- Turns the cone burr of a pepper mill and sets its height. Heights are from the cone's seat, at a medium setting; the shaft moves 1.0 up and 1.4 down.
- Cone: square hole 5.1, corner radius 0.6; rests on an M4 washer (9 across, 0.8 thick, bore 4.3) that must stay fixed just below 0.
- Bearing: hole 3.6, from −7.9 to −2.9. Its upper face stops the shaft at the lowest setting; nothing may then stick out below.
- Driver in the mill's top: square socket 5.1, from 129.6 to 141.4, countersunk below; round hole 5.1 above.
- Nut: M5 × 0.8, face at 142.6, tapped 11 deep; at least 4 threads engaged at every setting.
- The top is lifted off and refitted at each filling.
- Torque 0.8 N m, 3 in a jam; pull 100 N.
- Food contact, damp. 60,000 a year.

A jam sizes the section. In 5 mm square bar, 3 N m gives 3000 / (0.208 × 5³) = 115 MPa in shear. Annealed 304 yields near 120 in shear, so the bar is cold-drawn 304 with a tensile yield of at least 500 MPa. The M5 thread can be turned straight from the same bar.

The square ends at 139.6, so at the finest setting it is still 0.8 mm short of the socket's end. Chamfers on its corners and on the thread's tip help the top back on. The thread enters the nut by 5.1 mm at the coarsest setting, over 5 threads after the tip's chamfer, and by 7.5 at the finest.

Below the square, a 4.2 mm step passes through the washer and is spread into a head 5.5 across and 0.7 thick. The head is also the coarse stop. A 3.5 mm pivot runs on for 5 mm below it: at the lowest setting it ends flush with the bearing, and at the highest 2 mm is still guided between the chamfers.

The model, in CadQuery:

```python
"""Shaft. The rivet step is spread into a head under the washer that carries the cone; the pivot runs in the bracket."""

import cadquery as cq

FIT = 0.1  # the rivet step's clearance in the washer's bore, on diameter
ROOT_R = 0.3  # chamfer on the pivot's tip, rounding of the head's lower edge
COLLAR_Z = 124
COLLAR_H = 11
TOP_GAP, TOP_H = 0.5, 25
DISH_DEPTH = 8
PAD_H = 3
TOP_Z = COLLAR_Z + COLLAR_H + TOP_GAP
PAD_Z = TOP_H - DISH_DEPTH + PAD_H
NUT_Z = TOP_Z + PAD_Z
THREAD_D = 5
BRACKET_Z = 5
BEARING_H = 5
COARSER = 1.4
SQUARE = 5
SQUARE_R = 0.6
WASHER_BORE = 4.3
WASHER_T = 0.8
HEAD_D, HEAD_H, RIVET_D, PIVOT_D = 5.5, 0.7, WASHER_BORE - FIT, 3.5
THREAD_L, ENGAGED, RELIEF_D, RELIEF_W, TIP_CHAMFER = 9.5, 6.5, 3.9, 1.5, 0.7
TAIL_L = WASHER_T + HEAD_H + BEARING_H
SHAFT_Z = BRACKET_Z + TAIL_L + COARSER
SHAFT_L = NUT_Z + ENGAGED - SHAFT_Z


def make_bar(rivet_l):
    """Drawn square bar, turned to a rivet step of this length and a pivot below, threaded above; tip and corners have lead-ins."""
    shoulder, relief, thread = SHAFT_L - THREAD_L, RELIEF_D / 2, THREAD_D / 2
    pivot = cq.Workplane("XY").circle(PIVOT_D / 2).extrude(-TAIL_L).faces("<Z").edges().chamfer(ROOT_R)
    rivet = cq.Workplane("XY").circle(RIVET_D / 2).extrude(-rivet_l)
    square = cq.Workplane("XY").rect(SQUARE, SQUARE).extrude(shoulder).edges("|Z").fillet(SQUARE_R)
    lead_in = (
        cq.Workplane("XZ")
        .polyline([(relief, shoulder), (2 * relief, shoulder - relief), (2 * relief, shoulder)])
        .close()
        .revolve(360, (0, 0, 0), (0, 1, 0))
    )
    threaded = (
        cq.Workplane("XZ")
        .polyline([(0, shoulder), (relief, shoulder), (relief, shoulder + RELIEF_W), (thread, shoulder + RELIEF_W),
                   (thread, SHAFT_L - TIP_CHAMFER), (thread - TIP_CHAMFER, SHAFT_L), (0, SHAFT_L)])
        .close()
        .revolve(360, (0, 0, 0), (0, 1, 0))
    )
    return square.cut(lead_in).union(threaded).union(pivot.union(rivet))


head = (
    cq.Workplane("XY", origin=(0, 0, -WASHER_T))
    .circle(HEAD_D / 2)
    .extrude(-HEAD_H)
    .faces("<Z")
    .edges()
    .fillet(ROOT_R)
)

result = make_bar(WASHER_T).union(head)
```
